Feeds a sliding support finger towards the work in a lathe steady rest, turned by two fingers. Measure inward from the support's outer end face.
- It pushes on that face and passes through a 6 mm hole in a 3 mm end wall, into a slot that ends 46.5 mm in.
- Its nut is a fixed M5 x 0.8 thread, 16 mm long. The thread lies 4 to 20 mm in when the support is at the centre, and 30.5 to 46.5 mm in when it is fully drawn back.
- The rim of the frame comes within 1 mm of the end face at the centre position, and the hand needs room beyond it.
- Setting to 0.05 mm by feel.
- Thrust: about 40 N in setting, 500 N if the support's lock slips.
- Oily hands, chips.
- 6,000 a year.

The nut's travel sets the length. With 39.5 mm below the shoulder, about 8 mm of thread is still engaged when the support is fully back, and the tip stays 7 mm short of the slot's end.

The shoulder is 7 mm across on a 6 mm hole. That leaves a ring of 10 mm², so 500 N gives 49 N/mm² on the end face. The thread's core, about 12.7 mm², sees 39 N/mm². Neither asks for a strong steel, so I choose free-cutting bar, turned in one clamping and parted off.

The knob is 10 mm across, the size of the bar, and 15 mm long, with a diamond knurl for oily fingers. A 10 mm neck holds it 11 mm clear of the frame's rim when the support is at the centre. The first 3 mm under the shoulder is left unthreaded. It lies in the end wall and gives the threading tool its run-out. At 0.8 mm a turn, 0.05 mm is 22.5° of knob.

CAD program (CadQuery, mm):

```python
"""Adjusting screw. The shoulder that pushes the finger is at z = 0."""

from math import cos, pi
import cadquery as cq

SCREW_D = 5
SCREW_L = 39.5
NECK_D, NECK_L = 7, 10
KNOB_D, KNOB_L = 10, 15
KNURL_TEETH, KNURL_ROWS, KNURL_DEPTH = 20, 11, 0.3
DIAMOND_L, DIAMOND_W = 2.3, 1.4
SCREW_CHAMFER = 0.6

root = KNOB_D / 2 - KNURL_DEPTH
foot = root * cos(pi / KNURL_TEETH)
row = (KNOB_L - SCREW_CHAMFER) / (KNURL_ROWS + 1)

tooth = (  # one tooth of the knurl
    cq.Workplane("YZ", origin=(foot, 0, NECK_L + SCREW_CHAMFER / 2 + row))
    .polyline([(DIAMOND_W / 2, 0), (0, DIAMOND_L / 2), (-DIAMOND_W / 2, 0), (0, -DIAMOND_L / 2)])
    .close()
    .extrude(KNOB_D / 2 - foot, taper=45)
)
teeth = cq.Workplane("XY").newObject([
    tooth.val().moved(cq.Location((0, 0, k * row), (0, 0, 1), (j + k / 2) * 360 / KNURL_TEETH))
    for k in range(KNURL_ROWS) for j in range(KNURL_TEETH)
])

knob = (
    cq.Workplane("XY", origin=(0, 0, NECK_L))
    .circle(root).extrude(KNOB_L)
    .edges("%CIRCLE").chamfer(SCREW_CHAMFER - KNURL_DEPTH)
)
neck = cq.Workplane("XY").circle(NECK_D / 2).extrude(NECK_L)
screw = (
    cq.Workplane("XY")
    .circle(SCREW_D / 2).extrude(-SCREW_L)
    .faces("<Z").edges().chamfer(SCREW_CHAMFER)
)

result = knob.union(neck).union(screw).union(teeth, clean=False)
```
